On our marble cutter saw the body swings 25 degrees about a hinge at the front of a flat steel shoe, which sets the depth of cut. I need the link that stands on the shoe at the rear and lets a wing bolt lock the body at any angle.

Take the hinge axis as datum, with angles measured upward from a line running rearward, parallel to the shoe.

- Shoe: its top is 21 mm below the axis and flat to 147 mm rearward. Two 3.9 mm pegs, 0.8 mm high, stand at 121 and 131 mm to locate your part, which is then spot-welded to the shoe.
- Body: a clamping pad faces rearward, 143 mm from the axis. An M6 wing bolt screws into it through a 12 mm sleeve. The bolt is at 5.5 degrees at full depth, where the guard stops on the shoe, and at 30.5 degrees at the shallowest cut, where your part must stop it.
- The guard's wall is 9.5 mm to the blade side of the bolt's centre line.

Finger torque clamps with about 1,200 N. A push on the handle asks up to 192 N along the link. It works in stone dust; 60,000 a year.

Since the bolt travels on a circle about the hinge, the strap is an arc about the same axis, with its inner face at 143 mm. It then lies on the pad at every depth and does not bind. Friction on the pad alone holds 1,200 × 0.15 = 180 N, so the sleeve's face must supply the rest of the 192 N.

The slot is 6.5 mm wide for the M6 bolt. Its upper end stops the bolt at 30.5 degrees. Its lower end runs on to −3 degrees, well past the bolt's full-depth place, so the guard meets the shoe first.

The strap is stamped from 2 mm DC01 and zinc plated. At 16 mm wide it passes the guard with 1.5 mm to spare and keeps 4.75 mm beside the slot. There the direct stress is 192 / (2 × 4.75 × 2) = 10 MPa; bending at shallow settings adds far more and is to be tested.

The 25 mm foot points forward, because only 3 mm of flat shoe remains behind the heel. Two 4 mm holes fit the pegs, which only locate the foot; the spot welds hold it. The bend's inner radius is 2 mm, and the slot ends about 6 mm above it, so bending does not distort it.

The model, in OpenSCAD:

```openscad
// Depth strap. Drawn about the hinge, with Y to the rear.

$fn = 360;

BLADE_R = 57.5;
DEPTH = 34;
HINGE_AT = [67.5, -1];
SOLE = DEPTH - BLADE_R;
HINGE_H = HINGE_AT[1] - SOLE;
SHOE_T = 1.5;
PLATE_T = 2;
LOCATOR_D = 4;
LOCATOR_PITCH = 10;
STRAP_R = 143;
STRAP_W = 16;
STRAP_FOOT = 25;
STRAP_LOCATORS = 14;
STRAP_FROM = -5.5;
STRAP_RISE = (polar(STRAP_R - PLATE_T, STRAP_FROM)[1] + HINGE_H - SHOE_T - 2 * PLATE_T) / cos(STRAP_FROM);  // the flat between its bends
STRAP_HEEL = polar(STRAP_RISE, STRAP_FROM - 90, polar(STRAP_R - PLATE_T, STRAP_FROM))[0];
LOCK_ANGLE = 30.5;
SLOT_FROM = -3;
SLOT_W = 6.5;
SLOT_TO = LOCK_ANGLE - (SLOT_W - 6) / 2 / STRAP_R * 180 / PI;
floor = SHOE_T + PLATE_T - HINGE_H;
eps = 0.01;

function polar(r, angle, about = [0, 0]) = about + r * [cos(angle), sin(angle)];

function arc(r, from, to, about = [0, 0]) =
    let (n = ceil((to - from) * $fn / 360))
    [for (i = [0:n]) polar(r, from + (to - from) * i / n, about)];

function reverse(points) = [for (i = [len(points) - 1:-1:0]) points[i]];

// The strap's side view at a depth t from its inner face: foot, bend, flat and arc.
function face(t) = concat(
    [[STRAP_HEEL - STRAP_FOOT, floor - t]],
    arc(PLATE_T + t, -90, STRAP_FROM, [STRAP_HEEL, floor + PLATE_T]),
    arc(STRAP_R + t, STRAP_FROM, SLOT_TO + 4)
);

// A YZ outline, extruded evenly across X.
module across(width) {
    rotate([90, 0, 90])
        linear_extrude(width, center = true)
            children();
}

// What is cut away to round the end of a strip that runs along +Y.
module round_end(r) {
    difference() {
        translate([-1.5 * r, 0, -40])
            cube([3 * r, 2 * r, 80]);
        cylinder(r = r, h = 80 + 2 * eps, center = true);
    }
}

module along(angle) {
    rotate([angle, 0, 0])
        translate([0, STRAP_R, 0])
            rotate([90, 0, 0])
                children();
}

difference() {
    across(STRAP_W)
        polygon(concat(face(0), reverse(face(PLATE_T))));

    along(SLOT_TO)
        round_end(STRAP_W / 2);

    // Slot
    across(SLOT_W)
        polygon(concat(
            arc(STRAP_R - 4, SLOT_FROM, SLOT_TO),
            reverse(arc(STRAP_R + 4, SLOT_FROM, SLOT_TO))
        ));
    for (angle = [SLOT_FROM, SLOT_TO])
        along(angle)
            cylinder(d = SLOT_W, h = 8, center = true);

    // Locators
    for (side = [-1, 1])
        translate([0, STRAP_HEEL - STRAP_LOCATORS + side * LOCATOR_PITCH / 2, floor])
            cylinder(d = LOCATOR_D, h = 8, center = true);
}
```
